Both arms of a waiter robot carry a rack of dishes, and this crosspiece brings their load into the mast. From its centre, it fits between front and rear mast tubes that leave 40.2 mm fore and aft, and is held by two M6 bolts running fore and aft at ±40 mm; at ±193 mm a vertical steel tube, 20 mm square with 3 mm corners, comes down on each side, turned 14° so that the forearms point inward. A 3 mm steel cap is welded on each end of the crosspiece. With dishes on board and a guest leaning on one corner of the rack, the arm on that side brings 285 N downward and a forward moment of 135 N m; the robot works indoors, and 200 are built a year.

The arms' forward moment twists this bar, so it should be a closed section. I saw it from rectangular steel tube, 40 mm deep to fill the gap in the mast, 30 mm high, with a 2 mm wall. The twist gives 135,000 / (2 × 38 × 28 × 2) = 32 MPa, and the weight on 153 mm of overhang adds about 18 MPa in bending.

Each arm tube passes through both the top and the bottom wall and is welded to both. The 135 N m then enters as a pair of forces 28 mm apart, about 4,800 N each, and doesn't bend a single thin wall. The square holes are milled 0.2 mm over the tube's size and turned 14°.

The bar is 430 mm long, which leaves metal outside the arm holes. The arms' moment comes in through the top and bottom walls, close to the ends, and the welded caps keep the section from leaning over there; the 32 MPa holds only while it stays square. The bolt holes are 10.2 mm, for welded-in crush tubes, so the M6 bolts can be tightened without flattening the bar.

CAD program (build123d, mm):

```python
"""Shoulder bar. Its centre is the origin, z is up, and the robot faces -y."""

from build123d import *

SIDES = (1, -1)  # left, right
ARM_X = 193
ARM_TOE = 14
MAST_X = 40
BAR_L = 430
BAR_D = 40
BAR_H = 30
BAR_WALL = 2
BAR_CORNER = 3
CRUSH_HOLE = 10.2
ARM_TUBE = 20
ARM_TUBE_PLAY = 0.2


def box_section(wide, high, wall, corner):
    """The section of rectangular tube."""
    with BuildSketch(mode=Mode.PRIVATE) as section:
        RectangleRounded(wide, high, corner)
        RectangleRounded(wide - 2 * wall, high - 2 * wall, corner - wall, mode=Mode.SUBTRACT)
    return section.sketch


with BuildPart() as bar:
    with BuildSketch(Plane.YZ):
        add(box_section(BAR_D, BAR_H, BAR_WALL, BAR_CORNER))
    extrude(amount=BAR_L / 2, both=True)
    with Locations(*[(side * MAST_X, 0) for side in SIDES]):
        Cylinder(CRUSH_HOLE / 2, 2 * BAR_D, rotation=(90, 0, 0), mode=Mode.SUBTRACT)
    with BuildSketch():
        for side in SIDES:
            with Locations((side * ARM_X, 0)):
                RectangleRounded(ARM_TUBE + ARM_TUBE_PLAY, ARM_TUBE + ARM_TUBE_PLAY, BAR_CORNER, rotation=-side * ARM_TOE)
    extrude(amount=BAR_H, both=True, mode=Mode.SUBTRACT)

result = bar.part
```
